- Covers the hollow front end of a 20 mm brass adjusting knob on a diving regulator.
- Datum: the knob's front face, flat from 14 to 17 mm across. Going in: 14.0 mm bore to 3.5 mm, a groove of 14.9 mm to 5.5 mm, then 14.0 mm again to the floor at 10.7 mm.
- Goes in by thumb, without tools or glue, and stays in when gloved fingers rub over it.
- Need not seal; sea water may fill the space behind.
- No load beyond handling.
- 5,000 a year.

A snap fit does the job in one moulded piece. Acetal is springy and hardly swells in water.

- **Fingers:** two crossed slits, 2 mm wide, cut the skirt into four fingers about 1 mm thick. Barbs of 14.7 mm catch in the 14.9 mm groove, with 0.1 mm of end play.
- **Entry:** the tips start at 13.6 mm, so the cap centres itself and a push bends the fingers in.
- **Strain:** each finger bends 0.35 mm over about 3.4 mm: 1.5 × 1.05 × 0.35 / 3.4² = 5% for a flat strip, and more for these curved ones. That is high for acetal but happens only on fitting, so the snap is to be tested, and a cap that has been pulled out should be replaced.
- **Lid:** 15.5 mm across, so it rests on the knob's face and hides the bore's edge. It stands 1.2 mm proud with a sloped rim that gives fingers little to catch.

CAD program (CadQuery, mm):

```python
"""Knob cap. z points out of the knob, whose front face lies at z = KNOB_END."""

import cadquery as cq

KNOB_D = 20
KNOB_END = 62
KNOB_CAP_D = 14
KNOB_CATCH = KNOB_END - 3.5
SLIT = 2

d, tip = KNOB_CAP_D, KNOB_CATCH - 1.7
depth = KNOB_END - 0.3 - tip

cap = (
    cq.Workplane("XZ")
    .polyline([
        (0, tip),
        ((d - 0.4) / 2, tip),
        ((d + 0.7) / 2, KNOB_CATCH - 0.5),
        ((d + 0.7) / 2, KNOB_CATCH - 0.1),
        ((d - 0.1) / 2, KNOB_CATCH - 0.1),
        ((d - 0.1) / 2, KNOB_END),
        ((d + 1.5) / 2, KNOB_END),
        ((d + 1.5) / 2, KNOB_END + 0.7),
        ((d - 1) / 2, KNOB_END + 1.2),
        (0, KNOB_END + 1.2),
    ])
    .close()
    .revolve(360, (0, 0), (0, 1))
)

bore = (
    cq.Workplane("XZ")
    .polyline([
        (0, tip),
        ((d - 2) / 2, tip),
        ((d - 2.2) / 2, tip + depth),
        (0, tip + depth),
    ])
    .close()
    .revolve(360, (0, 0), (0, 1))
)
cap = cap.cut(bore)

# two slits leave four barbed fingers
slit = cq.Workplane("XY", origin=(0, 0, tip)).rect(KNOB_D, SLIT).extrude(depth)
for angle in (0, 90):
    cap = cap.cut(slit.rotate((0, 0, 0), (0, 0, 1), angle))

result = cap
```
